Background: a 1.5 kW servo motor stands shaft down on a robot's turret and turns the waist through one pair of gears in a grease chamber and the reducer that they drive. This part is the small gear. Distances run from the motor's face.

- Shaft: 22 mm, with a 6 mm key, a shoulder at 6 mm, its end at 57 mm and an M8 thread in the end.
- Large gear: 116 teeth, module 1.5, 20 degrees, between 67 and 83 mm; centre distance 112.5 mm.
- A lip seal for a 60 mm shaft sits at 7 to 15 mm and must run on this part.
- A 30 mm sealing washer under the end screw shuts the bore.
- Motor and part are lowered together through the seal into a 64 mm well, 89 mm deep.
- 17 N m peak, up to 3,000 rpm, both ways.
- 300 a year.

The centre distance leaves 34 teeth. Their tips measure 54 mm, so they pass through the 60 mm seal when the motor is lowered in.

At 17 N m the teeth carry 17 / 0.0255 = 670 N. That is modest, but they reverse all day at motor speed, so 16MnCr5 is hobbed and case hardened against wear. The teeth are 20 mm wide and overlap the large gear by 2 mm on each side.

A 14 mm long land of 60 mm diameter carries the seal, and is ground after hardening along with the bore. Between land and teeth the body necks down to 38 mm, below the tooth roots at 47 mm, which gives the hob room to run out.

The far end is bored to 32 mm to sink washer and screw. This also lies outside the keyway, so the broach passes straight through.

The model, in build123d:

```python
"""Waist pinion. z = 0 is the end on the shaft's shoulder, 6 mm from the motor's face; z runs toward the shaft's end."""

import math
from collections import namedtuple
from build123d import *

LEAD_IN = 0.5


def polar(radius, angle):
    return radius * math.cos(math.radians(angle)), radius * math.sin(math.radians(angle))


def corners(length, width):
    return [(i * length / 2, j * width / 2) for i, j in ((1, 1), (-1, 1), (-1, -1), (1, -1))]


Motor = namedtuple("Motor", "watts rpm top_rpm frame pilot spigot circle screw flange shaft shaft_length key end_screw stator brake cap cap_d grams power signal")
MOTOR_130 = Motor(1500, 2500, 3000, 130, 110, 5, 145, 8, 14, 22, 57, 6, 8, 100, 51, 32, 80, 8500, ("M23 6", (0, 85, -135), (0, 1, 0)), ("M17 7", (0, 62, -181), (0, 1, 0)))
Ring = namedtuple("Ring", "bore d width")
PINION_SEAL = Ring(60, 80, 8)
MODULE = 1.5
PINION_TEETH = 34
BACKLASH = 0.08
PINION_LENGTH = 79
PINION_LAND = 14
PINION_NECK = 38
PINION_FACE = 20
PINION_SINK = (32, 53)


def half_section(outside, inside=(), edge=LEAD_IN, grooves=()):
    """Half section of a round piece from steps (diameter, from z, to z), its outer corners chamfered. Grooves: (diameter, diameter, from z, to z)."""
    steps = [(0, *step, Mode.ADD) for step in outside] + [(0, *step, Mode.SUBTRACT) for step in inside]
    with BuildSketch() as section:
        for small, large, low, high, mode in steps:
            with Locations((small / 2, low)):
                Rectangle((large - small) / 2, high - low, align=Align.MIN, mode=mode)
        whole = section.face()
        outer = [v for v in section.vertices() if v.X > 0 and sum(whole.is_inside((v.X + x, v.Y + y)) for x, y in corners(0.02, 0.02)) == 1]
        if edge:
            chamfer(outer, edge)
        for small, large, low, high in grooves:
            with Locations((small / 2, low)):
                Rectangle((large - small) / 2, high - low, align=Align.MIN, mode=Mode.SUBTRACT)
    return Plane.XZ * section.sketch


def gear_outline(teeth):
    """Spur teeth of 20 degrees. One arc stands in for each involute flank; the hob cuts the true one."""
    pitch = MODULE * teeth / 2
    base, root, tip = pitch * math.cos(math.radians(20)), pitch - 1.25 * MODULE, pitch + MODULE

    def half(r):
        roll = [math.tan(a) - a for a in (math.acos(base / pitch), math.acos(min(base / r, 1)))]
        return math.degrees((math.pi * MODULE / 2 - BACKLASH) / (2 * pitch) + roll[0] - roll[1])

    with BuildLine(mode=Mode.PRIVATE) as tooth:
        for side in (-1, 1):
            ThreePointArc([polar(r, side * half(r)) for r in (root, pitch, tip)])
        Line(polar(tip, -half(tip)), polar(tip, half(tip)))
        Line(polar(root, half(root)), polar(root, 360 / teeth - half(root)))
    with BuildSketch() as outline:
        make_face([edge.rotate(Axis.Z, 360 * k / teeth) for k in range(teeth) for edge in tooth.edges()])
    return outline.sketch


def keyway(motor):
    """Width of the hub's keyway, and how far it reaches from the axis (DIN 6885)."""
    return motor.key, motor.shaft / 2 + motor.key / 2 - 0.2


def key_slot(motor):
    with BuildSketch() as slot:
        Rectangle(*reversed(keyway(motor)), align=(Align.MIN, Align.CENTER))
    return slot.sketch


def pinion_blank(stock=0, teeth_d=MODULE * (PINION_TEETH + 2)):
    teeth_at = PINION_LENGTH - PINION_FACE
    with BuildPart() as pinion:
        revolve(half_section([(PINION_SEAL.bore + 2 * stock, 0, PINION_LAND), (PINION_NECK, PINION_LAND, teeth_at), (teeth_d, teeth_at, PINION_LENGTH)],
                             [(MOTOR_130.shaft - 2 * stock, 0, PINION_SINK[1]), (*PINION_SINK, PINION_LENGTH)]), Axis.Z)
    return pinion.part


with BuildPart() as pinion:
    add(pinion_blank(teeth_d=PINION_NECK + 6))
    with BuildSketch(Plane.XY.offset(PINION_LENGTH - PINION_FACE)):
        add(gear_outline(PINION_TEETH))
        Circle(PINION_NECK / 2, mode=Mode.SUBTRACT)
    extrude(amount=PINION_FACE)
    extrude(key_slot(MOTOR_130), amount=PINION_SINK[1], mode=Mode.SUBTRACT)

result = pinion.part
```
